In a self-tightening rope gripper, this jaw presses down on an 11.5 mm wire rope that lies in a U-shaped lower jaw, whose channel is 13.2 mm wide. Two keys cross both jaws 23 mm above the rope's centre, 54 mm apart, at 25 and 29 mm from the jaws' middle; each is a pair of half rounds of 9.9 mm radius with middles 8 mm apart, the lower of which bears on this jaw while the upper must swing clear as the key turns 13° to open and 21.5° to grip. At the rated 17.8 kN the keys press with up to 111 kN in all, the rope's end has to feed in by hand from either end, and 6,000 jaws are needed a year.

The jaw has to slide inside the channel, so it is a flat bar 12.7 mm thick, which leaves 0.25 mm a side. At 104 mm long it spreads the squeeze over the rope.

A 90° V along the lower edge wedges the rope and raises the normal force by 1.41. Its root is rounded to 4 mm, so the rope bears on the flanks. Both ends flare to 9.3 mm radius to lead the rope in.

Each window seats the key's lower lobe on a 10 mm radius and is drawn out on the other side to clear the upper lobe. Some 6.5 mm of steel stays between that seat and the V's root. Bearing is about 55,500 N / (20 × 12.7 mm) = 219 MPa, so the steel is 42CrMo4, hardened and phosphated.

Stock bar of 44.45 × 12.7 mm is sawn, and only the windows, seat and flares are milled.

The part in OpenSCAD (millimetres):

```openscad
// Upper jaw.

$fn = 96;
eps = 0.01;

ROPE = 11.5;
PLAY = 0.2;
DROP = 27;  // from the rope's centre down to the pins that the keys swing about
CAM_PITCH = 54;
CAM_ARM = 50;
LOBE_R = 10;
LOBE_OFFSET = 8;
S_CORNER = 2.1;
// the keys' turn from upright: to open, and to grip a rope that is worn by a tenth and crushed by the load
OPENING = 13;
CLOSING = 21.5;
JAW_LENGTH = 104;
JAW_AT = 25;
JAW_T = 12.7;
JAW_HEIGHT = 44.45;
JAW_LIP = 2.5;
VEE_ROOT = 4;
JAW_MOUTH = [9.3, 7];  // the rope wedges in seats of 90 degrees; radius and length of their flared ends
KEY_HEIGHT = CAM_ARM - DROP;
KEYS = [for (x = [0, CAM_PITCH]) [x - JAW_AT, KEY_HEIGHT]];  // from the middle of a jaw's seat

// A length that leans from upright toward +x.
function lean(length, angle) = length * [sin(angle), cos(angle)];

// Points along an arc, from one angle to another.
function arc(r, from, to, centre = [0, 0]) =
    let (n = ceil($fn * abs(to - from) / 360))
    [for (i = [0 : n])
        let (a = from + (to - from) * i / n)
        centre + r * [cos(a), sin(a)]];

// Two half rounds, offset along their diameter, about the upper one's middle; the lower is drawn out to clear its own sweep.
module s_section(sweep) {
    middle = lean(LOBE_OFFSET, 90 + sweep);
    lower = LOBE_R + PLAY;
    heel = 180 + asin(middle.y / lower);
    toe = LOBE_OFFSET + lower;

    linear_extrude(2 * JAW_T, center = true)
        offset(r = S_CORNER) offset(delta = -S_CORNER)  // outer corners
        offset(r = -S_CORNER) offset(delta = S_CORNER)  // inner corners
            polygon(concat(
                arc(LOBE_R, 0, 180),
                arc(lower, heel, 360 - sweep, middle),
                arc(toe, -sweep, 0)
            ));
}

// Each seats one lobe and clears the other; its ledges meet the key's flats when the jaws are open.
module jaw_windows() {
    for (key = KEYS)
        translate([key.x + LOBE_OFFSET / 2, key.y, 0])
            rotate(180 + OPENING)
                s_section(OPENING + CLOSING);
}

// A vee whose flanks touch the rope, with a round root.
module jaw_seat() {
    middle = (ROPE / 2 - VEE_ROOT) * sqrt(2);
    foot = ROPE / sqrt(2);

    rotate([90, 0, 90])
        linear_extrude(2 * JAW_LENGTH, center = true)
            polygon(concat(
                [[0, -foot]],
                arc(VEE_ROOT, -45, 45, [middle, 0]),
                [[0, foot]]
            ));
}

module jaw_mouths() {
    radius = JAW_MOUTH[0];
    length = JAW_MOUTH[1];
    slope = tan(30);

    for (side = [0, 1])
        mirror([side, 0, 0])
            translate([-JAW_LENGTH / 2 - eps, 0, 0])
                rotate([0, 90, 0])
                    cylinder(h = length + eps, r1 = radius + eps * slope, r2 = radius - length * slope);
}

difference() {
    translate([-JAW_LENGTH / 2, JAW_LIP, -JAW_T / 2])
        cube([JAW_LENGTH, JAW_HEIGHT, JAW_T]);
    jaw_windows();
    jaw_seat();
    jaw_mouths();
}
```
